A pool cleaner's pipe turns inside a hand nut, and a snap-on collar on the pipe keeps the nut in place. This part goes between nut and collar. Stations s run up the pipe, in mm.

- Pipe radius: 20.6. The part slides on from the end, over ridges of radius 19.9.
- Nut: a flat, standing face at s 238, radius 21 to 23.6; free room round it to radius 29.
- Collar: six turning finger ends at s 240.3, radius 20.8 to 22.3, with 3 mm gaps between them.
- The fingers must not scrape or catch on the nut, and the pipe must keep turning freely.
- Load: about 4 N, when the pipe is lifted by the nut.
- Runs wet, with some grit and no grease.
- 50,000 a year.

Six separate finger ends would scrape on the nut's face, so a closed ring goes between them. It is acetal, which slides without grease, and a simple injection moulding.

The space is 2.3 mm high. A thickness of 2 mm leaves 0.3 mm of end float, so the pipe isn't pinched.

The bore's radius is 20.85 mm, 0.25 mm clear of the pipe, and it passes the ridges easily. The outer radius of 25 mm covers both the finger ends and the nut's face, and stays 4 mm inside the free room. The bore's lower edge is chamfered, which helps it on to the pipe.

The model, in CadQuery:

```python
"""Thrust washer. A closed ring between the hand nut and the lock collar, which passes freely over the pipe's ridges.

z runs up the pipe from the ring's underside, which faces the nut: z = 0 is at s 238.3 when the ring lies against the collar's fingers.
"""

import cadquery as cq

JOURNAL_R = 20.6
WASHER_R = 25
WASHER_T = 2

bore = JOURNAL_R + 0.25
washer = (
    cq.Workplane("XZ")
    .polyline([(bore + 0.3, 0), (WASHER_R - 0.1, 0), (WASHER_R, WASHER_T), (bore, WASHER_T), (bore + 0.03, 0.4)])
    .close()
    .revolve(360, (0, 0, 0), (0, 1, 0))
)

result = washer
```
